Design the transmitting coil of a contactless charger. It faces a receiver coil about 3.7 mm away and is driven in series with a 47 nF capacitor.

- Resonance with that capacitor: 115 to 135 kHz.
- Current: about 0.5 A; heat in the copper below 0.1 W, since the coil is buried in resin.
- It sits on a ferrite core: a disc 24 mm across, with a central pole 9 mm in diameter that rises 2.5 mm above the disc. The pole may vary by 0.1 mm. A slot 3 mm wide runs through the disc from the pole to the rim, for the wire's ends.
- The coil may not stand above the pole, and must leave at least 2 mm of the disc free all round.
- On this core, expect about 34 nH per turn squared.
- It must keep its shape while it is handled and bonded to the core, without a bobbin.
- Quantity: 2,000 a year.

The capacitor sets the inductance: 35 µH with 47 nF resonates at 124 kHz. At 34 nH per turn squared that takes 32 turns.

I use self-bonding litz, 20 strands of 0.071 mm enamelled copper and about 0.5 mm over all, wound on a mandrel and baked, so the ring holds together with no bobbin to use up height. Its section is 4.1 x 2.3 mm: 9.8 mm bore, 18 mm outside. Eight layers of four turns take about 4.0 x 2.0 mm of it. With an even number of layers, both ends leave at the foot of the ring, into the disc's slot.

The bore clears the pole by 0.4 mm all round, enough for its scatter and the adhesive. Outside, 3 mm of the disc stays free. The height is 2.3 mm at most. A ring as high as the pole's own 2.5 mm would leave nothing for scatter or adhesive: on a pole 0.1 mm short, over 0.1 mm of adhesive, it would stand 0.2 mm proud. At 2.3 mm it ends level with that pole, and the four turns, about 2.0 mm high, leave 0.3 mm for the winding's own scatter.

The wire is about 1.4 m long, with 20 × 0.00396 = 0.079 mm² of copper, and has 0.30 Ω. At 0.5 A that loses 0.076 W. The field among the turns, roughly 1.4 A/mm, adds about 0.004 W of eddy currents in strands this fine; in solid 0.5 mm wire it would add some 0.35 W. The sum is 0.08 W cold and 0.09 W with the copper at 60 °C, so it keeps under the 0.1 W limit, but narrowly. On the first coil, measure the resistance at 124 kHz on its core: it may not exceed 0.1 / 0.5² = 0.4 Ω with the copper at 60 °C, which is 0.35 Ω at 20 °C.

The part in CadQuery (millimetres):

```python
"""Coil."""

import cadquery as cq

COIL_BORE = 9.8
COIL_D = 18
COIL_H = 2.3  # at most: the pole's 2.5, less 0.1 for its scatter and 0.1 for adhesive

result = (
    cq.Workplane("XY")
    .circle(COIL_D / 2)
    .circle(COIL_BORE / 2)
    .extrude(COIL_H)
)
```
